We want the turning housing at the foot of a robot arm. It encloses an upright drive cartridge and carries the shoulder joint at its side. Distances along the barrel are from the joint's front face.

The cartridge's front ring has a Ø190 register that enters up to 24, and covers the housing's end at 3. Radial M6 screws and four Ø8 dowels enter the ring at 13. The cover at the other end meets the housing at 186, also on Ø190, with an O-ring at 174 and four radial M3 screws at 181.

The shoulder's flange needs a socket Ø126 by 22, with its axis at 76 and its mouth 128 from the barrel's axis. Ten radial M6 and four Ø8 dowels hold it. All dowel holes are drilled and reamed through the housing and its mate at once, with the two screwed together dry; they then stay a pair.

Peak torque about either axis is 1,140 Nm. A conduit clamp needs two M4 in line along the barrel, at 70 and 122, 80° round from the socket, anticlockwise as seen on the front face. 150 a year.

A barrel with a side outlet is wasteful to mill from solid, so at 150 a year I sand cast it in A356, heat treated to T6, and machine only seats and holes.

The barrel is Ø200 with a 7 mm wall, the outlet Ø140, also with 7 mm round the socket. The socket's dowels load it most. The shoulder's torque puts 1,140 / (4 x 0.063) = 4.5 kN on each. The base's torque tilts the flange in its socket; if the dowels alone take that, the worst gets 1,140 x 0.060 / (2 x 0.060² + 2 x 0.037²) = 6.9 kN along the socket. Both at once make 8.2 kN, and on 7 x 8 mm that is 147 MPa, which A356-T6 bears, as it yields at about 165 MPa. The outlet stands 28 mm proud of the barrel, just enough for the 23 mm deep socket. A 5 mm blend joins the two.

Screws are countersunk flush, so nothing catches as the arm turns. The outlet covers two of the front ring's ten screw places, so eight are used. At the cover end the bore opens by 1.2 mm for the first 8 mm, so the O-ring passes the screw holes uncut.

CAD program (build123d, mm):

```python
"""Base housing. z = 0 is the joint's front face, which lies underneath in the robot; the barrel runs toward -z, and the outlet points along +x."""

import math
from dataclasses import dataclass
from functools import cache
from build123d import *

CLEARANCE = {3: 3.4, 4: 4.5, 5: 5.5, 6: 6.6, 8: 9, 10: 11, 12: 13.5, 16: 17.5}
LEAD_IN = 0.5
SUNK = 0.3  # countersunk heads lie this far under a curved face
TURRET_HOLDER = (80, 96)
TURRET_SCREWS = 52
BAND = 3
FRONT_WALL = 18
RING_SCREW_AT, COVER_SCREW_AT, COVER_SPIGOT, COVER_SCREWS = 13, 5, 15, 4
COVER_RELIEF, COVER_RELIEF_L = 1.2, 8  # lets the O-ring pass the screw holes
POST_H = 23
BOARD_T = 1.6
ENCODER_H, ENCODER_HUB, ENCODER_LIP, ENCODER_GAP = 4, 6, 2, 1.3  # the gap lies between ring and board, and leaves 0.4 over the sensor
SHIELD_T = 7
CLIP_PLAY = 0.1
HEAT_PAD_T = 1.2
COVER_FLOOR = 3


@dataclass(frozen=True)
class Size:
    """One size of joint. Most of this describes the cartridge; the housing uses barrel, wall, register, register_l, length, cover, spigot, radial, count, dowel and dowels."""

    name: str
    shell: str  # name of its front ring and cover
    barrel: float  # housing, outside
    wall: float
    register: float  # housing, the bore that takes front ring and cover
    register_l: float
    length: float  # front face to top of cover
    cover: tuple  # height, edge radius
    collar: float  # output flange
    spigot: tuple  # diameter, length
    radial: tuple  # thread and length of the radial screws
    count: int  # screws in each of the main circles
    dowel: tuple  # diameter and length of the radial dowels
    dowels: tuple  # their places, in pitches of the screws
    roller: tuple  # crossed roller bearing: bore, outside, width
    roller_bolts: tuple  # inner ring: thread, circle
    ring_bolts: tuple  # through front ring and outer ring into the gear case: thread, circle, depth of seat, length
    seal: tuple  # bore, outside, width
    skirt: float  # front ring, round the bearing
    gear: tuple  # strain wave size, ratio
    cup: tuple  # outside, length, boss diameter, boss thickness
    cup_bolts: tuple  # thread, circle, length
    spline: tuple  # outside, width
    spline_bolts: tuple  # thread, circle, length
    spline_count: int
    gear_case: float
    case_bolts: tuple  # thread, circle
    stator: tuple  # outside, bore, length
    motor_case: float
    shaft: tuple  # bearing seat, bore
    clip: tuple  # DIN 471 circlip on the shaft's ends: thickness, groove, width at the lugs, shaft beyond the groove
    washer: tuple  # ground shaft washer that the V-ring runs on: number, bore, outside, thickness
    bearing: tuple  # number, outside
    shield: tuple  # outside, thread
    brake: tuple  # outside, screw thread
    board: tuple  # outside, bore, circle of posts
    encoder: tuple  # nonius ring: outside, pole pairs, radius of its sensor
    tube: tuple  # outside, bore
    gutter: float  # radius at which the wires pass the motor
    phase: float  # motor leads in PTFE: 6, 2.5 or 1 mm2
    shim: float = 0  # friction shim between hub and cup, where the bearing's bore keeps the cup's screws on a small circle

    roller_back = property(lambda j: FRONT_WALL + j.roller[2])
    hub_back = property(lambda j: j.roller_back + (2 - j.cup[3] if j.cup[2] < j.roller[0] else 1))
    cup_back = property(lambda j: j.hub_back + j.cup[1])
    spline_front = property(lambda j: j.cup_back - j.spline[1])
    spline_seat = property(lambda j: j.cup_back - j.spline_bolts[0])
    wave_front = property(lambda j: j.spline_front + 2)
    washer_seat = property(lambda j: j.wave_front - j.clip[0] - CLIP_PLAY - j.clip[3])
    shaft_front = property(lambda j: j.washer_seat - j.washer[3])
    gear_back = property(lambda j: j.cup_back + 4)
    case_floor = property(lambda j: j.cup_back + 7)
    stator_front = property(lambda j: j.case_floor + 1)
    case_back = property(lambda j: j.stator_front + j.stator[2] + 4)
    shield_back = property(lambda j: j.case_back + SHIELD_T)
    shield_pcd = property(lambda j: (j.stator[0] + j.motor_case) / 2)
    shaft_back = property(lambda j: j.shield_back + POST_H - ENCODER_GAP - ENCODER_LIP)
    board_back = property(lambda j: j.shield_back + POST_H + BOARD_T)
    tube_back = property(lambda j: j.board_back + ENCODER_GAP + ENCODER_H + ENCODER_HUB)
    barrel_back = property(lambda j: j.length - j.cover[0])
    flat = property(lambda j: j.shaft[0] / 2 - 2.3)  # of the shaft's two ends, from the axis
    cup_bore = property(lambda j: j.tube[0] + 2)
    heat_block = property(lambda j: j.length - COVER_FLOOR - j.board_back - 2 * HEAT_PAD_T)


LARGE = Size("Large", "Large", barrel=200, wall=7, register=190, register_l=22, length=200, cover=(14, 6), collar=140, spigot=(126, 22), radial=(6, 16), count=10, dowel=(8, 16), dowels=(2, 4, 6, 8),
             roller=(80, 165, 22), roller_bolts=(6, 97), ring_bolts=(8, 148, 8.5, 45), seal=(115, 130, 12), skirt=180,
             gear=(45, 160), cup=(114, 58, 72, 8), cup_bolts=(12, 54, 35), spline=(155, 26), spline_bolts=(8, 140, 35), spline_count=10, gear_case=180, case_bolts=(5, 168),
             stator=(115, 72, 38), motor_case=131, shaft=(35, 27), clip=(1.5, 31.3, 5.2, 2.6), washer=(81106, 30, 47, 3), bearing=(6807, 47), shield=(131, 4), brake=(92, 4),
             board=(116, 28, 106), encoder=(56, 64, 24.3), tube=(25, 20), gutter=78, phase=4)


@dataclass(frozen=True)
class Tee:
    """A joint's housing: a barrel, and a side outlet with a socket for the next link."""

    name: str
    size: Size
    outlet: float  # outside
    socket: tuple  # diameter, length of the spigot that it takes
    drop: float  # front face to the outlet's axis
    reach: float  # barrel's axis to the outlet's end
    clock: float  # degrees by which the pattern of dowels is turned in the socket
    blend: float


BASE_TEE = Tee("Base", LARGE, outlet=140, socket=LARGE.spigot, drop=76, reach=128, clock=180, blend=5)
LOW = (Align.CENTER, Align.CENTER, Align.MIN)
FLIP = Rot(180, 0, 0)


def outline(*corners):
    """A face in XY through corners (x, y), or (x, y, radius) where one is rounded."""
    face = Face(Wire.make_polygon([c[:2] for c in corners]))
    for x, y, radius in (c for c in corners if len(c) > 2):
        face = face.fillet_2d(radius, [min(face.vertices(), key=lambda v: math.hypot(v.X - x, v.Y - y))])
    return face if face.normal_at().Z > 0 else -face


def half_section(*corners):
    """The half section of a round piece: corners (diameter, z), with a third number for a chamfer, or below zero for a radius."""
    points, drawn = [Vector(c[0] / 2, c[1]) for c in corners], []
    for k, (corner, p) in enumerate(zip(corners, points)):
        size = corner[2] if len(corner) > 2 else 0
        if size > 0:
            drawn += [tuple(p + (q - p).normalized() * size)[:2] for q in (points[k - 1], points[(k + 1) % len(points)])]
        else:
            drawn.append((p.X, p.Y, -size) if size else (p.X, p.Y))
    return Plane.XZ * outline(*drawn)


def hole(*corners):
    """Cuts a hole of this half section at each place, downward from the face."""
    add(Solid.revolve(half_section((0, corners[0][1]), *corners, *([(0, corners[-1][1])] if corners[-1][0] else [])), 360, Axis.Z), mode=Mode.SUBTRACT)


def drilled(d, depth):
    hole((d, 1), (d, -depth))


def countersunk(d, depth):
    mouth = 2.24 * d + 2 * SUNK
    hole((mouth + 2, 1), (CLEARANCE[d], (CLEARANCE[d] - mouth) / 2), (CLEARANCE[d], -depth))


def circle(pcd, count, z=0, down=False, half=False):
    """Places on a bolt circle; half: shifted by half a pitch; down: the holes open downward."""
    return [Rot(0, 0, (k + half / 2) * 360 / count) * Pos(pcd / 2, 0, z) * (FLIP if down else Pos()) for k in range(count)]


def around(d, count, z):
    """Places round a cylinder, each facing outward."""
    return [at * Rot(0, 90, 0) for at in circle(d, count, z, half=True)]


def dowel_places(j, d, z):
    """Dowels carry torque and tilt across a spigot; their uneven spacing lets a pair go together only as it was reamed."""
    return [Rot(0, 0, k * 360 / j.count) * Pos(d / 2, 0, z) * Rot(0, 90, 0) for k in j.dowels]


def screw_places(j, d, z):
    """The radial screws beside them, which take out the spigot's play."""
    return [at for k, at in enumerate(around(d, j.count, z)) if k + 0.5 not in j.dowels]


def frame(origin, x_dir, z_dir):
    return Plane(origin, x_dir, z_dir).location


def outlet_frame(tee):
    return frame((tee.reach, 0, -tee.drop), (0, 0, 1), (1, 0, 0))


def ring_screws(tee):
    """The front ring's radial screws, less those that the outlet covers."""
    free = lambda p: p.X < 0 or math.hypot(p.Y, tee.drop - RING_SCREW_AT) > tee.outlet / 2 + tee.blend + 1.2 * tee.size.radial[0]
    return [at for at in screw_places(tee.size, tee.size.barrel, -RING_SCREW_AT) if free(at.position)]


def ring_dowels(j):
    return dowel_places(j, j.barrel, -RING_SCREW_AT)


def cover_screws(j):
    return around(j.barrel, COVER_SCREWS, COVER_SCREW_AT - j.barrel_back)


def round_socket(tee, pattern, d):
    """Screws or dowels round the socket, or round the spigot in it, in the outlet's frame."""
    return [Rot(0, 0, tee.clock) * at for at in pattern(tee.size, d, -tee.socket[1] / 2)]


def round_outlet(tee, pattern):
    return [outlet_frame(tee) * at for at in round_socket(tee, pattern, tee.outlet)]


TURRET_SEAT = Rot(0, 0, TURRET_HOLDER[0]) * frame((LARGE.barrel / 2, 0, -TURRET_HOLDER[1]), (0, -1, 0), (1, 0, 0))


def turret_screws(z=0):
    return [Pos(0, side * TURRET_SCREWS / 2, z) for side in (-1, 1)]


def tee_body(tee, barrel, outlet, blend, past):
    """Barrel and outlet of these diameters, blended, and running past the three ends."""
    with BuildPart() as body:
        with Locations((0, 0, -tee.drop)):
            Cylinder(barrel / 2, 4 * tee.size.length, rotation=(0, 0, 180))
            Cylinder(outlet / 2, tee.reach + past, rotation=(0, 90, 0), align=LOW)
        if blend:
            fillet(body.edges().filter_by(GeomType.BSPLINE), blend)
        split(bisect_by=Plane.XY.offset(past - BAND), keep=Keep.BOTTOM)
        split(bisect_by=Plane.XY.offset(-tee.size.barrel_back - past), keep=Keep.TOP)
    return body.part


def tee_room(tee, past):
    return tee_body(tee, tee.size.barrel - 2 * tee.size.wall, tee.socket[0] - 4, 0, past)


def bored_seat(d, depth):
    return [(d + 2 * LEAD_IN, 0), (d, -LEAD_IN), (d, -depth)]


def cover_seat(j):
    return bored_seat(j.register + COVER_RELIEF, COVER_RELIEF_L) + [(j.register, -COVER_RELIEF_L - 1.5), (j.register, -COVER_SPIGOT - 1)]


@cache
def make_housing(tee):
    j = tee.size
    seats = [(Pos(0, 0, -BAND), bored_seat(j.register, j.register_l)), (Pos(0, 0, -j.barrel_back) * FLIP, cover_seat(j)), (outlet_frame(tee), bored_seat(tee.socket[0], tee.socket[1] + 1))]
    with BuildPart() as housing:
        add(tee_body(tee, j.barrel, tee.outlet, tee.blend, 0))
        add(tee_room(tee, 1), mode=Mode.SUBTRACT)
        for at, ((mouth, _), *seat) in seats:
            with Locations(at):
                hole((mouth + 2, 1), *seat)
        with Locations(ring_screws(tee) + round_outlet(tee, screw_places)):
            countersunk(j.radial[0], j.wall + 0.5)
        with Locations(ring_dowels(j) + round_outlet(tee, dowel_places)):
            drilled(j.dowel[0], j.wall + 0.5)
        with Locations(cover_screws(j)):
            countersunk(3, j.wall)
        if tee is BASE_TEE:
            with Locations(TURRET_SEAT), Locations(turret_screws()):
                drilled(4, j.wall + 0.5)
    return housing.part


result = make_housing(BASE_TEE)
```
